We need the driven gear that sits on the end of each worm in a tilting rotary table. Zero is the worm's shoulder, 18 mm across; plus is toward the free end.

- Worm end: 16 mm diameter, 11.8 mm long, M6 thread in its end face. A key 5 mm wide and 10 mm long has its top 10 mm from the axis.
- Motor pinion: 36 teeth, module 1.5, 20°, centres 60.75 mm; its teeth reach from −1 to 16 mm.
- Reduction: 1.25.
- Load: 7 N m at the pinion, reversing, at up to 3,000 rpm there.
- Room: 73 mm across, from −2 to 22 mm, with a little oil.

When play in the worm is reset, the worm moves between −1 and +4 mm and takes the gear along. The pinion's centre is fixed, so wear in this pair can't be taken up. Together the two gears may have 0.1 mm of play at the pitch circle, half of it yours. Two per table make 600 a year.

The reduction and centres call for 45 teeth. The gear is then 70.5 mm across, 1.25 mm clear of its room all round.

It is 12 mm wide. That is 0.2 mm more than the shaft's seat, so a washer under the end screw clamps the gear against the shoulder, and no hub or set screw is needed. It is also the most that stays in full mesh with the pinion's 17 mm over 5 mm of travel.

The tooth force is 8.75 N m/0.03375 m = 260 N, about 260/(12 × 1.5 × 0.4) = 36 MPa at the root. Strength is therefore no problem, but wear would add play for good. So the teeth are hobbed in 20MnCr5 and case-hardened, and the bore is ground afterwards to remove the distortion of hardening. Each tooth is thinned by 0.05 mm, this gear's half of the allowed play.

The keyway is broached right through, with 0.3 mm above the key, so the key carries on its sides only.

CAD program (build123d, mm):

```python
"""Spur gear. Z runs toward the worm's free end; the worm's shoulder, the brief's zero, is at z = 102."""

from collections import namedtuple
from math import acos, cos, degrees, pi, radians, sin, tan
from build123d import *

Turned = namedtuple("Turned", "outside inside grooves cones edge", defaults=((), {}, 0.5))
UP = (0, 0, 1)


def polar(r, angle):
    return r * cos(radians(angle)), r * sin(radians(angle))


CONE_SLOPE = 2
PRESSURE_ANGLE = 20
SPUR_MODULE = 1.5
GEAR_TEETH = 45
SPUR_BACKLASH = 0.05
GEAR_AT = 102
GEAR_END = 114
KEY_WIDTH = 5
GEAR_KEYWAY = (KEY_WIDTH, 10.3)
GEAR = Turned((GEAR_AT, (SPUR_MODULE * (GEAR_TEETH + 2), GEAR_END)), (GEAR_AT, (16, GEAR_END)), edge=0.3)


def corners(steps):
    z, points = steps[0], []
    for d, end in steps[1:]:
        points += [(d / 2, z), (d / 2, end)]
        z = end
    return points


def corner_cut(piece, r, z):
    rise = piece.cones.get((2 * r, z))
    return (rise, CONE_SLOPE * rise) if rise else (piece.edge, piece.edge)


def section(piece):
    """Half section of a turned piece, with a chamfer or a cone at each outer corner."""
    square, points = [Vector(p) for p in corners(piece.outside) + corners(piece.inside)[::-1]], []
    for a, b, c in zip(square[-1:] + square, square, square[1:] + square):
        rise, run = corner_cut(piece, b.X, b.Y)
        outer = (b - a).cross(c - b).Z > 0 and min(b.X, (b - a).length, (c - b).length) > piece.edge
        points += [b + (p - b).normalized() * (run if p.X == b.X else rise) for p in (a, c)] if outer else [b]
    with BuildSketch(Plane.XZ) as half:
        Polygon(*points, align=None)
        for mouth, root, z, width in piece.grooves:
            with Locations((mouth / 2, z)):
                Rectangle(abs(mouth - root), width, mode=Mode.SUBTRACT)
    return half.sketch


def gap_section(left, right, z, root=None):
    with BuildSketch(Plane.XY.offset(z)) as gap:
        with BuildLine():
            Spline(left)
            Spline(right)
            ThreePointArc(left[0], root, right[0]) if root else Line(left[0], right[0])
            Line(left[-1], right[-1])
        make_face()
    return gap.sketch


def spur_gap(teeth, z):
    """One involute gap; a tooth stands on the x axis."""
    r, alpha = SPUR_MODULE * teeth / 2, radians(PRESSURE_ANGLE)

    def flank(height, side):
        radius = r + height * SPUR_MODULE
        phi = acos(min(1, r * cos(alpha) / radius))
        return polar(radius, 180 / teeth + side * degrees(pi / 2 / teeth + SPUR_BACKLASH / 2 / r + tan(phi) - phi - tan(alpha) + alpha))

    left, right = [[flank(height, side) for height in (-1, -0.5, 0, 0.5, 1.1)] for side in (1, -1)]
    return gap_section(left, right, z, flank(-1.25, 0))


def cut_spur(teeth, start, end, keyway):
    gap = extrude(spur_gap(teeth, start), end - start, UP, mode=Mode.PRIVATE)
    with PolarLocations(0, teeth):
        add(gap, mode=Mode.SUBTRACT)
    with Locations((keyway[1] / 2, 0, GEAR_END)):
        Box(keyway[1], keyway[0], 3 * (end - start), mode=Mode.SUBTRACT)


with BuildPart() as gear:
    revolve(section(GEAR))
    cut_spur(GEAR_TEETH, GEAR_AT, GEAR_END, GEAR_KEYWAY)

result = gear.part
```
